- Output gear of a 39:1 right-angle stage, driven by a single-start right-hand steel thread.
- Datum: the thread's axis. It crosses the gear's axis at 90°, 18 mm off it; depths are measured from it along the gear's axis.
- Thread: lead 3.2 mm, radii 7 at the tip, 6 at pitch and 4.7 at the root, 20° flanks. It reaches from 33.5 to 15 mm before the gear's axis.
- Shaft: seat 30.04 mm in diameter at depth 8 to 18, collar behind it at 18, key 6 mm wide standing 2.5 mm proud.
- Torque 13.5 N m running, 25 N m peak; 42 rpm, two shifts, in polyglycol oil.
- The housing leaves room for a diameter of 74 mm.
- 4,000 gears a year, at low cost.

Thirty-nine curved teeth on a flat face are slow to cut but easy to press, because they all open in one direction. At 4,000 a year I press the gear from steel powder with teeth and keyway in the die, sinter and harden it, and grind only the bore.

The tooth ring runs from 27 to 35.3 mm radius. The thread crosses it over 10 mm, so about three turns share the load. Teeth start at depth 5 and end at 7.25, which leaves 0.3 mm over the thread's root and 0.25 mm under its tip. Inside the ring the face drops back to 8 mm, so the thread passes clear.

A rim 6.75 mm thick backs the teeth. The 44 mm hub gives the bore 10 mm of length and rests on the shaft's collar, which takes the push of the mesh. The 30 mm bore is a press fit with 0.04 mm of interference, and the key backs it up.

The model, in CadQuery:

```python
"""Face gear. z is the distance from the pinion's axis."""

from math import atan2, cos, hypot, pi, radians, sin, sqrt, tan
import cadquery as cq

OFFSET = 18
GEAR_TEETH, LEAD = 39, 3.2
PINION_TIP = 7
PINION_PITCH = 6
FLANK = 20
BACKLASH = 0.08
GEAR_R, GEAR_IN, GEAR_TIP, GEAR_ROOT, GEAR_WEB, GEAR_BACK, GEAR_HUB_R, GEAR_HUB_END = 36, 27, 5, 7.25, 8, 14, 22, 18
GEAR_SEAT_D = 30
HUB_KEY_W = 6
HUB_KEY_RISE = 2.8


def turned(points):
    """Revolves a half section of (radius, z) points about the z axis."""
    return cq.Workplane("XZ").polyline(points).close().revolve(360, (0, 0, 0), (0, 1, 0))


def thread_half_width(radius):
    return LEAD / 4 + (PINION_PITCH - radius) * tan(radians(FLANK))


def gap_edges(r, z):
    """The two angles between which the pinion's thread sweeps the face gear, at radius r and at z from the pinion's axis."""
    rise, span = LEAD / 2 / pi, sqrt((PINION_TIP + 0.6) ** 2 - z * z)
    low, high = [], []
    for k in range(-40, 41):
        across = span * k / 40
        x, radius = -sqrt(r * r - (OFFSET + across) ** 2), hypot(across, z)
        angle, phase = atan2(OFFSET + across, x), x - rise * atan2(z, across)
        low.append(angle + (phase - thread_half_width(radius) - BACKLASH) / (rise * GEAR_TEETH))
        high.append(angle + (phase + thread_half_width(radius) + BACKLASH) / (rise * GEAR_TEETH))
    return min(low), max(high)


def tooth_gap():
    radii = [GEAR_IN - 1 + (GEAR_R - GEAR_IN + 2) * k / 5 for k in range(6)]
    sections = []
    for z in (GEAR_TIP - 0.1, GEAR_ROOT):
        low, high = zip(*[[cq.Vector(r * cos(a), r * sin(a), z) for a in gap_edges(r, z)] for r in radii])
        sections.append(cq.Wire.assembleEdges([
            cq.Edge.makeSpline(list(low), parameters=radii),
            cq.Edge.makeLine(low[-1], high[-1]),
            cq.Edge.makeSpline(list(high[::-1]), parameters=radii),
            cq.Edge.makeLine(high[0], low[0]),
        ]))
    return cq.Solid.makeLoft(sections, True)


def keyway():
    depth = GEAR_SEAT_D / 2 + HUB_KEY_RISE
    return (
        cq.Workplane("XY")
        .box(HUB_KEY_W + 0.04, depth, GEAR_HUB_END, centered=(True, False, False))
        .edges("|Z")
        .fillet(0.4)
        .translate((0, -depth, 0))
    )


r, mouth = GEAR_SEAT_D / 2, GEAR_SEAT_D / 2 + 0.6
gear = turned([(r, GEAR_WEB), (GEAR_IN - 0.3, GEAR_WEB), (GEAR_IN, GEAR_TIP), (GEAR_R - 0.7, GEAR_TIP), (GEAR_R - 0.4, GEAR_WEB), (GEAR_R, GEAR_WEB), (GEAR_R, GEAR_BACK),
               (GEAR_HUB_R, GEAR_BACK), (GEAR_HUB_R, GEAR_HUB_END), (mouth, GEAR_HUB_END), (r, GEAR_HUB_END - mouth + r)])
gear = (
    gear.edges("%CIRCLE")
    .filter(lambda e: abs(e.Center().z - GEAR_BACK) < 1e-3 and abs(e.radius() - GEAR_HUB_R) < 1e-3)
    .fillet(0.8)
    .cut(keyway())
)

gap = tooth_gap()
gaps = [gap.rotate(cq.Vector(0, 0, 0), cq.Vector(0, 0, 1), 360 * k / GEAR_TEETH) for k in range(GEAR_TEETH)]

result = cq.Workplane(obj=gear.val().cut(*gaps).clean())
```
